We need the rear closing plate of a belt guard on a trailed sprayer, 60 a year. It keeps hands out of a two-pulley drive from behind.

Datum: the drive shaft's axis, seen from the rear, x right and z up.
- Drive shaft: 34.9 mm, turning at 540 rpm.
- Pump shaft: 28 mm, at (-120, 211). It shifts 40 mm either way along x when the belts are tensioned. A separate cover travels with it and closes whatever opening you leave, up to 20 mm above and below the shaft's axis.
- The guard's rim, in front of your plate, has round ends of radius 114 about (-12, 19) and (-135, 211), joined by straight sides.
- Two 19.05 mm round posts at (-100, 103) and (-30, 101) run through the plate and carry it.
- A drawbar's top face lies at z = -98.9.

It sees rain, mud and spray, and no load but a leaning hand.

The plate only has to close an area and let two shafts through, so it is a flat laser blank in 1.9 mm mild steel, painted red with the frame. Its outline follows the rim: a slot shape of radius 114 mm. The lowest point lies at z = -95, which clears the drawbar by 4 mm without a notch.

The drive shaft gets a 44.9 mm hole, 5 mm clear all round. The pump shaft needs a slot, because it moves. At 40 mm wide and 120 mm long it leaves 6 mm round the shaft at both ends of the travel, and it is no higher than the moving cover can close.

The posts pass through 19.4 mm holes and are welded there. The 0.35 mm of play is small enough for a fillet weld to bridge, but it takes up only 0.35 mm of error in the posts' pitch. Posts welded on freely can stray by 1 mm, so a jig must hold the two at their pitch while they are welded to the frame; then both enter together.

The part in FreeCAD (millimetres):

```python
"""Belt guard back. Welded to the guard's posts; the pump's shaft slides in the slot.

The sketch's y is the brief's z, and the drive shaft's axis lies at (0, 375), not at the origin.
"""

import FreeCAD as App
import Part
from FreeCAD import Vector

GA14 = 1.9
PLATE_6 = 6.35
PLATE_10 = 9.53
WELD_PLAY = 0.35
RAIL_TOP = 490
FAN_Z = 580
MODULE = 2.5
TEETH = {"input": 55, "lay pinion": 25, "lay wheel": 64, "output": 20}
LAY_Y = MODULE * (TEETH["input"] + TEETH["lay pinion"]) / 2
OUT_Y = LAY_Y + MODULE * (TEETH["lay wheel"] + TEETH["output"]) / 2
PTO_Z = FAN_Z - OUT_Y
PTO_D = 34.9
GUARD_R = 114
GUARD_POSTS = ((-100, 478), (-30, 476))
POST_D = 19.05
GUARD_ENDS = ((-12, 394), (-135, 586))  # the centres of its round ends leave room for the belts' take-up
PUMP_X = -120
PUMP_FOOT = 80
PUMP_SLIDE = 40
GUARD_SLOT = 40
PUMP_Z = RAIL_TOP + PLATE_6 + PLATE_10 + PUMP_FOOT


def slot(start, end, width):
    """A face with round ends centred on start and end."""
    along = end - start
    along.normalize()
    along = along * (width / 2)
    side = Vector(-along.y, along.x, 0)
    return Part.Face(Part.Wire([
        Part.LineSegment(start - side, end - side).toShape(),
        Part.Arc(end - side, end + along, end + side).toShape(),
        Part.LineSegment(end + side, start + side).toShape(),
        Part.Arc(start + side, start - along, start - side).toShape(),
    ]))


def guard_outline():
    """As seen from the rear."""
    return slot(Vector(*GUARD_ENDS[0]), Vector(*GUARD_ENDS[1]), 2 * GUARD_R)


thickness = Vector(0, 0, GA14)
back = guard_outline().extrude(thickness)

holes = [Part.makeCylinder(PTO_D / 2 + 5, GA14, Vector(0, PTO_Z, 0))]
for x, y in GUARD_POSTS:
    holes.append(Part.makeCylinder((POST_D + WELD_PLAY) / 2, GA14, Vector(x, y, 0)))
pump_slot = slot(Vector(PUMP_X - PUMP_SLIDE, PUMP_Z, 0), Vector(PUMP_X + PUMP_SLIDE, PUMP_Z, 0), GUARD_SLOT)
holes.append(pump_slot.extrude(thickness))

result = back.cut(holes)
Part.show(result)
```
